Two lifting cylinders push a sewer robot's arm up through one bar that spans its two side plates. Taking the arm's middle plane as datum, the rod eyes are centred 33 mm to each side, 12 mm wide, with 12 mm bushes. Farther out, steel bosses and then the side plates offer a 12 mm bore from 39.5 to 50 mm, which ends at a 4 mm wall with a hole for an M6 screw from outside. Each rod pushes with up to 4.7 kN, and the eyes turn on the bar as the arm moves. The bar must also hold the plates at their distance and keep the eyes in place sideways. Another cylinder's barrel comes within 14 mm of its axis, and the oil hose on top of that barrel within 8 mm. Forty are needed each year, for wet and gritty service.

The eyes sit close to the side plates, so the bar bends little. From the eye's middle to the middle of the boss is 9 mm, and 4.7 kN × 9 mm = 42 Nm, which gives about 250 MPa in the 12 mm journals. That asks for 420 stainless rather than a soft grade, and a plain turned bar is enough.

Between the eyes the bar is 14 mm thick. Its shoulders stand at 26.8 mm, 0.2 mm inside the eyes, and stop them from wandering inward; the bosses stop them outward. The thicker middle still clears the barrel below by 7 mm, but the oil hose on it by only about 1 mm, so it can't grow any thicker.

The bar is 100 mm long, so both ends meet the walls in the side plates. An M6 thread, 14 mm deep, in each end lets a screw pull the plate against the bar, which makes it a spacer and a tie at once. The journals are 0.05 under size to slide through bushes and bosses.

CAD program (OpenSCAD, mm):

```openscad
// Crossbar.

$fn = 96;

SLIP = 0.05;
EDGE = 0.5;
PITCH = 1;      // M6
TAP_DRILL = 5;  // M6
PIN_D = 12;
CROSSBAR_END = 50;
CYLINDER_Y = 33;
EYE_W = 12;

eps = 0.01;
shoulder = CYLINDER_Y - EYE_W / 2 - 0.2;
pin_d = PIN_D - SLIP;
shoulder_d = PIN_D + 2;
shoulder_edge = min(EDGE, 0.3 * (shoulder_d - pin_d) / 2);

// A round bar about z, centred, with both ends chamfered.
module turned(d, length, edge) {
    r = d / 2;
    h = length / 2;
    rotate_extrude()
        polygon([
            [0, -h], [r - edge, -h], [r, -h + edge],
            [r, h - edge], [r - edge, h], [0, h]
        ]);
}

// A coarse thread down from z = 0, with three pitches of tap drill beyond it.
module tapped_hole(d, depth) {
    translate([0, 0, -depth])
        cylinder(d = d, h = depth + eps);
    translate([0, 0, -depth - 3 * PITCH])
        cylinder(d = TAP_DRILL, h = depth + 3 * PITCH);
}

difference() {
    union() {
        turned(pin_d, 2 * CROSSBAR_END, EDGE);
        turned(shoulder_d, 2 * shoulder, shoulder_edge);
    }
    for (end = [0, 1])
        mirror([0, 0, end])
            translate([0, 0, CROSSBAR_END])
                tapped_hole(6, 14);
}
```
